- In a 24 V parking brake, springs press this plate on a friction disc, and a ring magnet pulls it off again.
- Travel is 0.2 mm along the axis. The gap at the magnet decides whether the brake frees.
- Friction disc: rubs between 38 and 51 mm diameter, with 1.2 N m on this plate.
- Magnet: flux of about 0.45 mWb crosses the plate from an inner pole, 33 mm across, to an outer pole that starts at 49 mm.
- Housing skirt: 62 mm bore.
- Three M3 screws at radius 28 mm, at 30, 150 and 270°, are there to guide the plate. Three more at 60, 180 and 300° pass by and must not touch it.
- A pin's head, 14 mm across, sits in the middle.
- A spring plate brings 151 N at radius 10 mm.
- Damp air; 20,000 a year.

The plate is part of the magnet's circuit, so it has to be soft steel and thick enough. Flux crosses it at the inner pole's edge through π × 33 × 3.8 = 394 mm². At 0.45 mWb that is 1.1 T, well short of saturation.

DC01 is blanked in one stroke. Blanking alone can't hold a 0.2 mm gap, so both faces are ground to 3.8 mm. Thin zinc plating follows.

The outside is 61.2 mm, 0.4 mm clear of the skirt all round. Open slots take the screws. Those for the guides are 3.6 mm wide, so they carry the torque: 1.2 / 0.028 = 43 N over three screws. The other slots are 4.4 mm wide and never touch. Open slots also let the plate slide without binding if a screw stands slightly off its circle.

The 15 mm hole clears the pin's head by 0.5 mm and leaves a seat for the spring plate's arms.

The model, in OpenSCAD:

```openscad
// Armature plate.

$fn = 192;

ARMATURE = 3.8;
SKIRT_BORE = 62;
BRAKE_HOLE_R = 28;
BRAKE_SCREW_ANGLES = [60, 180, 300];
GUIDE_ANGLES = [30, 150, 270];
PIN_HEAD = [14, 3];

eps = 0.01;

module slot(length, width) {
    hull()
        for (x = [-length / 2, length / 2])
            translate([x, 0])
                circle(d = width);
}

module slots(angles, width) {
    for (a = angles)
        rotate(a)
            translate([BRAKE_HOLE_R + 3, 0])
                slot(6, width);
}

module armature_outline() {
    difference() {
        // Round the corners where the slots open through the rim
        offset(r = 1.2)
            offset(delta = -1.2)
                difference() {
                    circle(SKIRT_BORE / 2 - 0.4);
                    slots(GUIDE_ANGLES, 3.6);
                    slots(BRAKE_SCREW_ANGLES, 4.4);
                }
        circle(PIN_HEAD[0] / 2 + 0.5);
    }
}

linear_extrude(ARMATURE)
    armature_outline();
```
